A sprung drive wheel hangs on an arm that swings from 2° down to 8° up, and this pin is its pivot. Two fixed plates, each 6 mm thick with a 12 mm hole, stand with their inner faces 40 mm apart. Between them the arm turns on two plain polymer bushes of 12 mm bore and 15 mm length, one against each plate. The wheel's motor rides on the arm too, and leaves 14 mm free beyond the inner plate. Because the wheel sits outboard, a sill can load the pin with about 2.7 kN at the outer plate and 1.9 kN at the inner one. It works close to a wet floor and must come out for service. Forty a year, two in each robot.

Wet floors and polymer bushes call for a smooth pin that doesn't rust, so it is turned from 303 stainless. The diameter is 11.96 mm, which slides into the plates and bushes with 0.04 mm of play.

The worst load is 2.7 kN at the outer plate. From the plate's middle to the bush's middle is about 10.7 mm, so bending is 29 N·m, or 172 MPa in the solid pin. That is under the steel's yield of roughly 240 MPa, for a load that comes only at sills.

The shank is 52 mm long, the width over both plates. An 18 × 4 mm head stops it at the outer plate. The other end is tapped M6, 14 mm deep, for a screw and large washer. I put that hole at the inner plate, where the load is lower. An M6 × 12 screw needs 18 mm to come out, head included, and the motor leaves 14 mm, so the motor comes off first. With the screw out, the pin draws out by its head.

The head has two flats, 16 mm across, for a spanner. A plain round head would give no hold, and the pin, which slides in its holes, could turn with the screw as it is tightened or undone. Beside the 12 mm hole, the flats still leave 2 mm of the head's seat on the plate.

The model, in build123d:

```python
"""Pivot pin."""

from build123d import *

PROFILE = 40
PIN_D = 12
PIN_PLAY = 0.04
PIN_HEAD = 18
PIN_HEAD_T = 4
PIN_FLATS = 16  # across the head, for a spanner that holds the pin while its screw is turned
CHEEK_T = 6


def outline(points, plane=Plane.XY):
    with BuildSketch(plane) as sketch:
        with BuildLine():
            Polyline(*points, close=True)
        make_face()
    return sketch.sketch


def turned(*points, mode=Mode.ADD):
    """Revolves a profile of (radius, z) about z."""
    revolve(outline(points, Plane.XZ), Axis.Z, mode=mode)


PIN_L, PIN_TAP = PROFILE + 2 * CHEEK_T, 14

r, head = (PIN_D - PIN_PLAY) / 2, PIN_HEAD / 2
with BuildPart() as pin:
    turned((0, -PIN_HEAD_T), (head - 0.5, -PIN_HEAD_T), (head, 0.5 - PIN_HEAD_T), (head, 0), (r, 0), (r, PIN_L - 0.8), (r - 0.8, PIN_L), (3, PIN_L), (3, PIN_L - PIN_TAP), (2.5, PIN_L - PIN_TAP),
           (2.5, PIN_L - PIN_TAP - 4), (0, PIN_L - PIN_TAP - 4.9))
    with GridLocations(PIN_FLATS + PIN_HEAD, 0, 2, 1):  # the flats; the shank lies inside them
        Box(PIN_HEAD, PIN_HEAD, 3 * PIN_HEAD_T, mode=Mode.SUBTRACT)

result = pin.part
```
